In a peristaltic pump, three rollers (12 across, 10.6 wide, on 4 × 18 pins) must pinch a 6.4 mm hose with 1.6 walls to 2.8 against a round track of 52, driven at up to 300 rpm and 0.65 N m. Measured from the track's floor, the hose's middle is at 9.8, the 5 mm motor shaft ends at 19 and has a flat 0.5 deep from 1 upwards, the cover's back is at 19.5, and a 10 mm bearing bore, 11 deep, starts there; a 5 mm key way through the housing's side points at the shaft at 9.8. The hose is pushed in from the front, and may one day split and wet everything with dilute acid. Yearly need: 240.

Track radius 26, less 2.8 of hose and 6 of roller, puts the pins on radius 17.2. The carrier is turned from one aluminium bar and anodised: two 3.5 mm cheeks, 11 apart, on a 20 mm hub, 18 long over the cheeks. The pin holes are reamed 3.98 through both cheeks at once, so the pins press in parallel. Anodising does not last in acid: after a hose has split, the carrier must be rinsed with water at once, and changed if it is pitted.

The cheeks are 42 across. That leaves 1.8 mm of metal outside each pin and 5 mm to the track, enough to push the soft hose past. If one roller takes all the torque, it sees 0.65 / 0.0172 = 38 N along the track, and the pinched hose presses it inwards as well. That force is not measured, but even 200 N in the middle of the 11 mm between the cheeks would bend a 4 mm pin with only 200 × 11 / 4 / 6.3 = 87 MPa, little for steel.

The hose pushes sideways on a thin shaft, so a 9.8 journal, 11 long, runs in the cover's bore and steadies the outer end. The set screw's hole lies between two rollers, in line with the key way.

The part in CadQuery (millimetres):

```python
"""Roller carrier. z = 0 is the inner cheek's face, 0.8 above the track's floor; z points to the cover."""

import math
import cadquery as cq

LEAD_IN = 0.5
TIGHT = 0.02  # a reamed press fit
JOURNAL_D = 10
JOURNAL_L = 11
TRACK_D = 52
HOSE_GAP = 2.8
ROLLER_D = 12
PIN_D = 4
ROLLER_R = (TRACK_D - ROLLER_D) / 2 - HOSE_GAP
CARRIER_D = 42
CARRIER_HUB = 20
CARRIER_L = 18
CARRIER_CHEEK = 3.5


def polar(r, angles):
    return [(r * math.cos(math.radians(a)), r * math.sin(math.radians(a))) for a in angles]


def chamfered(outline):
    """The corners (r, z) of a turned outline; a third number breaks that corner by so much."""
    out = []
    for before, (r, z, *size), after in zip([outline[-1], *outline], outline, [*outline[1:], outline[0]]):
        for other in (before, after) if size else ():
            run = math.dist(other[:2], (r, z))
            out.append((r + (other[0] - r) * size[0] / run, z + (other[1] - z) * size[0] / run))
        out += [] if size else [(r, z)]
    return out


def drill_point(d):
    """How far a 118 degree drill's tip runs ahead of its full diameter."""
    return d / 2 * math.tan(math.radians(31))


ROLLER_ANGLES = (30, 150, 270)


def carrier_outline():
    r, hub, journal, deep = CARRIER_D / 2, CARRIER_HUB / 2, JOURNAL_D / 2 - 0.1, CARRIER_L + 2
    bore = [(2.5, 0, 0.3), (2.5, deep - 1), (2.4, deep - 1), (2.4, deep), (0, deep + drill_point(4.8))]
    cheeks = [(r, CARRIER_L, LEAD_IN), (r, CARRIER_L - CARRIER_CHEEK), (hub, CARRIER_L - CARRIER_CHEEK), (hub, CARRIER_CHEEK), (r, CARRIER_CHEEK), (r, 0, LEAD_IN)]
    return [*bore, (0, CARRIER_L + JOURNAL_L), (journal, CARRIER_L + JOURNAL_L, 0.8), (journal, CARRIER_L), *cheeks]


carrier = cq.Workplane("XZ").polyline(chamfered(carrier_outline())).close().revolve(360, (0, 0, 0), (0, 1, 0))

pin_holes = (
    cq.Workplane("XY")
    .pushPoints(polar(ROLLER_R, ROLLER_ANGLES))
    .circle((PIN_D - TIGHT) / 2)
    .extrude(CARRIER_L)
)  # reamed
set_screw = (
    cq.Workplane("XZ", origin=(0, 1, CARRIER_L / 2))
    .circle(3 / 2)
    .extrude(-CARRIER_HUB / 2)
)  # set screw

result = carrier.cut(pin_holes).cut(set_screw)
```
